Under each half of an extendable grill, this part closes the wiring space, carries the half on the table and supports a sliding trough. With the half's middle as datum and the table at z = 0, the shell above is 222 mm square inside, with corners of 16 mm radius at the outer end and 2 mm at the inner, its rim at z = 14; its bosses for 2.9 mm screws end at z = 16, at (-75, ±104.5) and (81, ±93). The trough is 194 mm wide with its underside at z = 7, where it rests on a skirt 1.6 mm thick along each side. It enters at x = -113, must stop at x = 48 and slides back 100 mm from there; a spring that moves with it presses it down, at x = 5 when shut and at x = -95 when open. Drain tubes 6.7 mm across end at z = 14, at (96, ±82). Silicone pads 1.5 mm thick, with stems for a 6.6 mm bore, go under the outer corners. The outer end must grip the table and the inner end glide, under about 2 kg and a 70 N press. Live parts lie above. 120,000 a year are needed.

Since it encloses live parts, the cover is flame-retardant glass-filled PBT, injection moulded with 2 mm walls.

- A channel 196 mm wide is sunk into it for the trough; its end wall is the stop.
- Two runners along the channel's walls, 4.5 mm wide and 118 mm long, carry the trough at z = 7. They end at x = 10, just past the spring's pressure, and stay clear of the channel's outer corners, where a moulding bows most.
- Four feet are hollow and hold the screws. The inner two touch the table bare; the outer two take the pads. Two middle feet stand 0.6 mm clear, so that the pads bear.
- Screw holes are 3.6 mm, because cover and shell shrink differently. The sides have 0.3 mm of play in the shell.
- The outer end stands 1.2 mm back from the shell, which leaves room for the gate's stub.
- Holes of 8.7 mm clear the drain tubes, and ten slots ventilate.

CAD program (CadQuery, mm):

```python
"""Bottom cover."""

from math import radians, tan
import cadquery as cq

UNIT, SEAM = 226, 4
MID = (UNIT + SEAM) / 2
WALL, RIB, PLAY, DRAFT = 2, 1.6, 0.3, 1
TROUGH_L = 326
TROUGH_W = 194
TROUGH_Z0 = 7
SIDE_GAP = 1
SHELL_Z0 = 14
SHELL_R = 18
SEAM_R = 3
DRAIN, DRAIN_D = (96, 82), 3.5  # place and bore of the shell's drain tubes, which end in holes in the cover
COVER_Z0, COVER_Z1 = 4.5, SHELL_Z0 + WALL
INNER_FOOT, MID_FOOT, OUTER_FOOT = (-75, 104.5), (10, 86), (81, 93)
INNER_FOOT_D, MID_FOOT_D, OUTER_FOOT_D, FOOT_BORE = 11, 9.5, 13, 6.6
FOOT_CLEAR_D = 3.6  # ISO 273 coarse, since cover and shell shrink differently
MID_FOOT_Z = 0.6  # clear of the table, so that the pads bear
PAD_T = 1.5
RUNNER, RUNNER_L = (-49, 96), 118  # ribs on which the trough's skirts slide, as far as the middle feet
VENT, VENTS, VENT_PITCH = (86, 62), 5, 6
GATE_GAP = 1.2  # the outer end carries the gate, and stands back from the shell so that its vestige is free
COVER_END = UNIT / 2 - WALL - GATE_GAP


def slope(angle):
    return tan(radians(angle))


def pair(x, y):
    return [(x, -y), (x, y)]


def peg(d, tip, root, angle=0.5):
    """A boss or core pin, d across at its tip."""
    h = abs(root - tip)
    cone = cq.Solid.makeCone(
        d / 2, d / 2 + h * slope(angle), h, cq.Vector(0, 0, tip), cq.Vector(0, 0, 1 if root > tip else -1)
    )
    return cq.Workplane(obj=cone)


def shell_plate(inset):
    size = UNIT - 2 * inset
    return (
        cq.Workplane("XY", origin=(0, 0, SHELL_Z0))
        .rect(size, size)
        .extrude(WALL)
        .edges("|Z and >X")
        .fillet(SHELL_R - inset)
        .edges("|Z and <X")
        .fillet(SEAM_R - inset / 2)
    )


DRAIN_TUBE = DRAIN_D + 2 * RIB
CASE_SCREWS = pair(*INNER_FOOT) + pair(*OUTER_FOOT)


def channel(wall, z0, z1):
    """The cover's channel from z1 down to z0: its inside (wall 0) or its outside. Its outer end stops the trough."""
    flare = (z1 - TROUGH_Z0) * slope(DRAFT)
    x0, x1 = -UNIT / 2 + PLAY + wall, TROUGH_L / 2 - MID + flare + wall
    return (
        cq.Workplane("XY", origin=((x0 + x1) / 2, 0, z1))
        .rect(x1 - x0, TROUGH_W + 2 * (SIDE_GAP + flare + wall))
        .extrude(z0 - z1, taper=DRAFT)
    )


def cover_form():
    """The outside of the cover's channel."""
    return channel(WALL, COVER_Z0, SHELL_Z0).faces("<Z").edges("not <X").fillet(2)


floor = COVER_Z0 + WALL
beyond_end = cq.Workplane("XY", origin=(COVER_END, 0, 0)).box(10, UNIT, 2 * UNIT, centered=(False, True, True))
part = shell_plate(WALL + PLAY).cut(beyond_end).union(cover_form())

for foot, d, z0, z1 in (
    (INNER_FOOT, INNER_FOOT_D, 0, SHELL_Z0),
    (MID_FOOT, MID_FOOT_D, MID_FOOT_Z, COVER_Z0),
    (OUTER_FOOT, OUTER_FOOT_D, PAD_T, SHELL_Z0),
):
    boss = peg(d - 0.4, z0, z1, DRAFT).faces("<Z").edges().fillet(1)
    for x, y in pair(*foot):
        part = part.union(boss.translate((x, y, 0)))

part = part.cut(channel(0, floor, COVER_Z1))

# Runners, cored feet with the screws inside, vents, and holes for the drains
runners = (
    cq.Workplane("XY", origin=(0, 0, floor)).pushPoints(pair(*RUNNER)).rect(RUNNER_L, 5).extrude(TROUGH_Z0 - floor)
)
part = part.union(runners)

for x, y in pair(*MID_FOOT):
    part = part.cut(peg(MID_FOOT_D - 2 * WALL - 0.4, MID_FOOT_Z + WALL, floor, DRAFT).translate((x, y, 0)))

for x, y in CASE_SCREWS:
    part = part.cut(peg(FOOT_BORE, SHELL_Z0, 0).translate((x, y, 0)))
part = part.cut(cq.Workplane("XY").pushPoints(CASE_SCREWS).circle(FOOT_CLEAR_D / 2).extrude(COVER_Z1))

for x, y in pair(*VENT):
    vents = (
        cq.Workplane("XY", origin=(x, y, SHELL_Z0))
        .rarray(1, VENT_PITCH, 1, VENTS)
        .slot2D(26, 2.5)
        .extrude(WALL)
    )
    part = part.cut(vents)

drains = (
    cq.Workplane("XY", origin=(0, 0, SHELL_Z0))
    .pushPoints(pair(*DRAIN))
    .circle(DRAIN_TUBE / 2 + SIDE_GAP)
    .extrude(WALL)
)
part = part.cut(drains)

result = part
```
